- Closes the grease space of a joint's reduction gear and carries the upper bearing of its input shaft.
- Datum: joint axis; z = 0 on the outer face of the gear's fixed ring.
- Housing bore: 85 mm, ending at z = 4. Grease must not pass.
- Eight M3 cap screws on 75 mm go through cap and gear ring into the housing.
- Bearing: 15 × 24 × 5 mm, sealed on both sides, z = 1 to 6. It arrives pressed on the shaft, and its outer ring must keep about 0.2 mm of axial freedom.
- The gear's turning parts reach z = 0 inside 64 mm diameter.
- A belt pulley, 42 mm across, turns from z = 8.5 up. Its belt pulls with 65 N at peak, besides its pretension, 11 mm beyond the bearing's middle.
- A guard with a sensor stands on the cap, held by M3 screws at x = ±26, y = 0.
- Needed: 400 a year.

The cap has to centre a bearing on the gear's axis and seal a bore, so plug and bearing seat are both turned, in 7075. The plug is 84.96 mm in the 85 mm bore.

An O-ring groove of 82.5 mm diameter and 2 mm width lies at z = 1 to 3, inside the housing's bore. A 1.5 mm cord has 1.25 mm of room there, a squeeze of 17 %. But the ring lies outside the eight screws and doesn't seal their 3.4 mm holes: grease can creep into them over both of the gear ring's faces, and under dry heads it would come out. So each head is bedded in flange sealant when the cap is fitted, on a seat wiped free of grease, and afresh whenever the cap has been off.

The bearing seat is 24.01 mm, so the outer ring slides in with the shaft. It is 5.2 mm deep, which leaves the 0.2 mm of float, and a lip of 21 mm bore keeps the bearing in.

The underside is relieved by 1 mm within 67 mm diameter to clear the turning gear. The top ends at z = 7.5, 1 mm under the pulley. The M3 heads are sunk 3 mm and lie flush with it. The guard's two threads are blind, 4.3 mm deep in 6.5 mm of metal, and let no grease out.

CAD program (OpenSCAD, mm):

```openscad
// Gear cap, in its place in the joint: Z runs outward on the joint axis, and the brief's z = 0 is at Z = 37 here.

$fn = 96;
eps = 0.01;

PILOT_PLAY = 0.04;
BEARING_FIT = 0.01;  // the bearing's seat is H7, so that the outer ring slides in
END_FLOAT = 0.2;
LEAD_IN = 0.5;

// M3
M = 3;
PITCH = 0.5;
TAP_DRILL = 2.5;
CLEAR = 3.4;
CAP_HEAD = 5.5;  // ISO 4762

DRILL_POINT = 140;
SPLINE_Z = 30;
SPLINE_T = 7;
SPLINE_OD = 85;
SPLINE_PCD = 75;
SPLINE_SCREWS = 8;
HOUSING_WEB = 67;
GEAR_CAP_Z = SPLINE_Z + SPLINE_T;
GEAR_CAP_TOP = 44.5;
ORING_D = 82.5;
ORING_Z = 39;
BALL_OD = 24;
BALL_W = 5;
BALL_Z = 38;
BALL_SEAT = BALL_OD + BEARING_FIT;
BALL_RELIEF = 21;
GUARD_EAR = 26;

plug = SPLINE_OD - PILOT_PLAY;
seat_top = BALL_Z + BALL_W + END_FLOAT;

function point_length(d) = d / 2 / tan(DRILL_POINT / 2);

module bolt_circle(d, count, first = 90) {
    for (k = [0 : count - 1])
        rotate([0, 0, first + 360 * k / count])
            translate([d / 2, 0, 0])
                children();
}

// Holes run down from z = 0.
module blind_tap(depth) {
    bottom = depth + 2 * PITCH;
    rotate_extrude()
        polygon([
            [0, eps],
            [M / 2, eps],
            [M / 2, -depth],
            [TAP_DRILL / 2, -depth],
            [TAP_DRILL / 2, -bottom],
            [0, -bottom - point_length(TAP_DRILL)]
        ]);
}

module counterbore(seat, depth) {
    translate([0, 0, -seat])
        cylinder(d = CAP_HEAD + 0.5, h = seat + eps);
    translate([0, 0, -depth - eps])
        cylinder(d = CLEAR, h = depth + 2 * eps);
}

module body() {
    rotate_extrude($fn = 360)
        polygon([
            [plug / 2 - LEAD_IN, GEAR_CAP_Z],
            [plug / 2, GEAR_CAP_Z + LEAD_IN],
            // O-ring groove
            [plug / 2, ORING_Z - 1],
            [ORING_D / 2, ORING_Z - 1],
            [ORING_D / 2, ORING_Z + 1],
            [plug / 2, ORING_Z + 1],
            [plug / 2, GEAR_CAP_TOP - LEAD_IN],
            [plug / 2 - LEAD_IN, GEAR_CAP_TOP],
            // bearing seat
            [BALL_RELIEF / 2, GEAR_CAP_TOP],
            [BALL_RELIEF / 2, seat_top],
            [BALL_SEAT / 2, seat_top],
            [BALL_SEAT / 2, BALL_Z + LEAD_IN],
            [BALL_SEAT / 2 + LEAD_IN, BALL_Z],
            [HOUSING_WEB / 2, BALL_Z],
            [HOUSING_WEB / 2, GEAR_CAP_Z]
        ]);
}

difference() {
    body();
    translate([0, 0, GEAR_CAP_TOP]) {
        // inside the O-ring, so the heads are bedded in flange sealant
        bolt_circle(SPLINE_PCD, SPLINE_SCREWS)
            counterbore(3, GEAR_CAP_TOP - GEAR_CAP_Z);
        for (x = [-GUARD_EAR, GUARD_EAR])
            translate([x, 0, 0])
                blind_tap(4.3);
    }
}
```
